- One of two lugs that carry a child's prosthetic hand on its wrist unit.
- Datum: the wrist hinge axis. Down is toward the forearm.
- Hinge pin: its end is a spigot 3.17 mm in diameter and 1.3 mm long, standing out of a flat shoulder. An M2 screw with a 4 mm head holds the lug there.
- Hand's end plate: lies from 4.4 to 7.9 mm down, with a slot 9.00 mm wide and 1.52 mm deep, open to the side. The lug must not rock in it.
- Wrist unit: takes a lug 1.5 mm thick in a pocket 10.8 mm wide that ends 16 mm down. It needs a 6.2 mm hole centred 11 mm down.
- Load: 0.7 N m in the lug's own plane, from 1 kg at the fingertips.
- Sweat and damp under a glove.
- 300 a year.

The lug has to be thin, stiff in its plane and rustproof, so it is laser cut from 1.5 mm stainless 304 sheet.

The fit in the plate's slot stops the rocking, and a laser edge is too rough for that. The neck's flanks are ground to 9.02 mm, a tight fit in 9.00. The neck is 0.1 mm longer than the plate at each face, so the 3.2 mm hole on the spigot alone sets the height. That hole has only 0.03 mm of play on the spigot, finer than a laser holds, so it is cut at 3.0 mm and reamed to 3.2. Above and below the neck the lug widens to 10.4 mm. It therefore goes in from the side and cannot pull through.

At the weakest section, across the 6.2 mm hole, 0.7 N m gives 700 / 18.3 = 38 MPa, far below yield. The lower end narrows to 8.4 mm to lead into the pocket, and 1.3 mm of metal remains under the 6.2 mm hole.

The model, in build123d:

```python
"""Tab."""

import math
from build123d import *

HINGE_Z = 15.4  # wrist hinge B over the ends of the tabs
GRIP = 0.02
PLATE_T = 3.5
PLATE_TOP = -4.4
TAB_T, TAB_W, TAB_TOP_R, TAB_END_W, TAB_EYE_D, TAB_EYE_DOWN = 1.52, 10.4, 3.2, 8.4, 6.2, 11
TAB_NECK_W, TAB_NECK_SPARE, TAB_SHOULDER_R, TAB_HIP = 9, 0.1, 0.6, -9.5  # the neck is ground to a tight fit in the plate's slot, and is a little longer than that is deep
SPIGOT_D = 3.2


def polar(length, angle, start=(0, 0)):
    return (start[0] + length * math.cos(math.radians(angle)), start[1] + length * math.sin(math.radians(angle)))


def heading(a, b):
    return math.degrees(math.atan2(b[1] - a[1], b[0] - a[0]))


def belt(*wheels):
    """The face inside a belt that runs anticlockwise round wheels (x, y, r). One of negative r presses in from outside."""
    runs = []
    for (*a, ra), (*b, rb) in zip(wheels, wheels[1:] + wheels[:1]):
        out = heading(a, b) - math.degrees(math.acos(round((ra - rb) / math.dist(a, b), 9)))
        runs.append((polar(ra, out, a), polar(rb, out, b), out))
    edges = []
    for (_, start, before), (end, onward, after), (*centre, r) in zip(runs[-1:] + runs, runs, wheels):
        wrap = (after - before) % 360 if r > 0 else -((before - after) % 360)
        if math.dist(start, end) > 1e-4:
            edges.append(Edge.make_three_point_arc(start, polar(r, before + wrap / 2, centre), end))
        if math.dist(end, onward) > 1e-4:
            edges.append(Edge.make_line(end, onward))
    return Face(Wire(edges))


CUT = Mode.SUBTRACT


def layer(sketch, z0, z1, mode=Mode.ADD, on=Plane.XY):
    extrude(on.offset(z0) * sketch, amount=z1 - z0, dir=on.z_dir, mode=mode)


def spun(profile, at=(0, 0), mode=Mode.ADD, on=Plane.XY):
    """A turned shape of corners (diameter, z), about an axis through at."""
    side = Plane(origin=on.from_local_coords(at), x_dir=on.x_dir, z_dir=-on.y_dir)
    revolve(Face(Wire.make_polygon([side.from_local_coords((d / 2, z)) for d, z in profile])), Axis(side.origin, on.z_dir), mode=mode)


def hole(d, at, mouth, end, lead=0, point=0, on=Plane.XY):
    """A hole from mouth to end, with a 45 degree lead-in or countersink, and the point of a drill of that diameter."""
    way = math.copysign(1, end - mouth)
    start = [(d + 2 * lead, mouth), (d, mouth + way * lead)] if lead else [(d, mouth)]
    floor = [(point, end)] if 0 < point < d else []
    spun([(0, mouth), *start, (d, end), *floor, (0, end + way * 0.3 * point)], at, CUT, on)


TAB_NECK = (PLATE_TOP + TAB_NECK_SPARE, PLATE_TOP - PLATE_T - TAB_NECK_SPARE)


def tab_outline(stock=0):
    """The flanks of the neck are ground."""
    (top, bottom), neck, r = TAB_NECK, (TAB_NECK_W + GRIP) / 2 + stock, TAB_SHOULDER_R
    side = [(TAB_END_W / 2 - 1, 1 - HINGE_Z, 1), (TAB_W / 2 - 1, TAB_HIP, 1), (neck, bottom, 0), (neck, top, 0), (TAB_W / 2 - r, top + r, r)]
    return belt(*side, (0, 0, TAB_TOP_R), *((-x, y, r) for x, y, r in side[::-1]))


with BuildPart() as tab:
    layer(tab_outline(), 0, TAB_T)
    hole(SPIGOT_D, (0, 0), 0, TAB_T)
    hole(TAB_EYE_D, (0, -TAB_EYE_DOWN), 0, TAB_T)

result = tab.part
```
